Four uprights hold the optics plate of a flying camera above its base.

- The plate's underside must stand 56 mm above the base's inner face, and all four uprights must agree or the optics tilt.
- From below, a countersunk M3 screw reaches 6 mm into each upright.
- From above, an M3 stud reaches 6.5 mm in. It comes through a 3.4 mm hole in the plate from another rod, which can't turn once it is in place. This upright has to do the tightening.
- The uprights carry under 1 kg between them, at 2 g.
- They are also ties. An M3 screw in the camera's top pulls on each through the rod above, and so presses the camera's sleeve between top and base.
- They stand near the camera's corners, where a slim spanner can get in from the side.
- 600 a year; every gram flies.

Because the rod above can't turn, this one must be the nut as well as the spacer. Hexagon bar gives the spanner its flats with no machining. I choose 6 mm across the flats in 6061, which leaves 1.5 mm of metal round the M3 thread. The weight is trivial: 1 kg at 2 g is about 5 N a rod. The screws pull far harder: an M3 tightened to 1 N m gives about 1 / (0.2 × 0.003) = 1700 N. On the 24 mm² of bar left round the thread that is 70 MPa, a quarter of the 276 MPa at which 6061-T6 yields.

Each rod is sawn to 56 mm. The length is the dimension that matters, since it sets the optics plate level. Both ends are tapped 8 mm deep in a jig, so neither the 6 mm screw end nor the 6.5 mm stud touches bottom before the joint is tight. Tumbling takes the burrs off the end faces, and the rods are then anodised.

CAD program (CadQuery, mm):

```python
"""Lower rod. Hexagon bar: it is the nut that draws an upper rod, held square, down on the fixing plate."""

import math
import cadquery as cq

END_T = 4
FIXING_Z = 60
LOWER_ROD = 6
PITCH = {3: 0.5}


def tapped(m, z):
    """A blind thread from z[0] to z[1], drilled two pitches deeper."""
    depth = z[1] - z[0]
    drilled = depth + math.copysign(2 * PITCH[m], depth)
    start = cq.Workplane("XY", origin=(0, 0, z[0]))
    thread = start.circle(m / 2).extrude(depth)
    drill = start.circle((m - PITCH[m]) / 2).extrude(drilled)
    return thread.union(drill)


length = FIXING_Z - END_T

result = (
    cq.Workplane("XY")
    .polygon(6, 2 * LOWER_ROD / math.sqrt(3))
    .extrude(length)
    .cut(tapped(3, (0, 8)))
    .cut(tapped(3, (length, length - 8)))
)
```
